A painting robot's steel deck, 9.5 mm thick, needs a stiffener under its left edge, joined to the deck's underside at z 350.5 and to two end sills whose inner faces stand at y ±359.3 and reach down to z 274 (z from the floor, y from the middle of the edge, all in mm). Corner blocks are held to its outer face by M6 screws at y ±287 and ±347, z 326, which reach 10.7 mm into it; a suspension lug beside it loads the deck with up to 6 kN, up or down, at y 0, and the wheel guards below swing up to z 291 between y ±270. Latex paint falls on it, and 200 are needed a year.

The sill is a beam 719 mm long with its load at mid-length, and the wheel guards limit its depth. It is one flat S235 plate, 12.7 mm thick, cut by laser and welded to deck and end sills, so it needs no bend.

Between y ±285 its lower edge lies at z 308, 17 mm above the highest guard. That leaves a section 42.5 mm high. With a 60 mm strip of the deck as its flange it has a modulus of about 7900 mm³, so 6 kN × 719 / 4 gives 137 MPa, below the steel's 235.

At each end a tab runs down to z 274, so the weld to the end sill is 76 mm long instead of 42. The inner corners of the tabs are rounded.

The thickness also holds the whole 10.7 mm of the corner blocks' screws, so four M6 threads go straight into the plate, drilled in a jig.

The model, in build123d:

```python
"""Left sill."""

from functools import cache
from build123d import *

X = Vector(1, 0, 0)
Y = Vector(0, 1, 0)
PLATE_10 = 9.53
PLATE_13 = 12.7
DECK_HALF = 372
DECK_LOW = 320
DECK_HIGH = 360
SILL_IN = DECK_HALF - PLATE_13
HIGH_SILL_Z = 308
TAB_Z = 274
TAB_FROM = 285
CORNER_HIGH = 28
CORNER_SCREWS = (287, 347)
BUMPER = 18


def side(x):
    """A sketch plane whose coordinates are y and z; it extrudes toward +x."""
    return Plane((x, 0, 0), Y, X)


def outline(points):
    """A face through points (u, v) or (u, v, corner radius)."""
    with BuildSketch() as sketch:
        Polygon(*[p[:2] for p in points], align=None)
        for u, v, r in (p for p in points if len(p) > 2 and p[2]):
            fillet(sketch.vertices().sort_by_distance((u, v, 0))[0], r)
    return sketch.sketch


def prism(plane, points, depth, mode=Mode.ADD):
    extrude(plane * outline(points), depth, dir=plane.z_dir, mode=mode)


def rounds(plane, points, d, depth, mode=Mode.ADD):
    """Cylinders that stand on a plane; a negative depth goes behind it."""
    with Locations(*[plane * Pos(u, v, depth / 2) for u, v in points]):
        Cylinder(d / 2, abs(depth), mode=mode)


def holes(plane, points, d, depth):
    rounds(plane, points, d, depth, Mode.SUBTRACT)


HIGH_UNDER = DECK_HIGH - PLATE_10


def corner_z(x):
    """The middle of the corner blocks on that side."""
    return (DECK_LOW if x > 0 else DECK_HIGH) - BUMPER - 2 - CORNER_HIGH / 2


@cache
def make_left_sill():
    with BuildPart() as sill:
        half = [(SILL_IN, HIGH_UNDER), (SILL_IN, TAB_Z), (TAB_FROM, TAB_Z, 8), (TAB_FROM, HIGH_SILL_Z, 4)]
        prism(side(0), half + [(-p[0], *p[1:]) for p in half[::-1]], PLATE_13)
        holes(side(0), [(s * y, corner_z(-1)) for s in (-1, 1) for y in CORNER_SCREWS], 6, PLATE_13)
    return sill.part


result = make_left_sill()
```
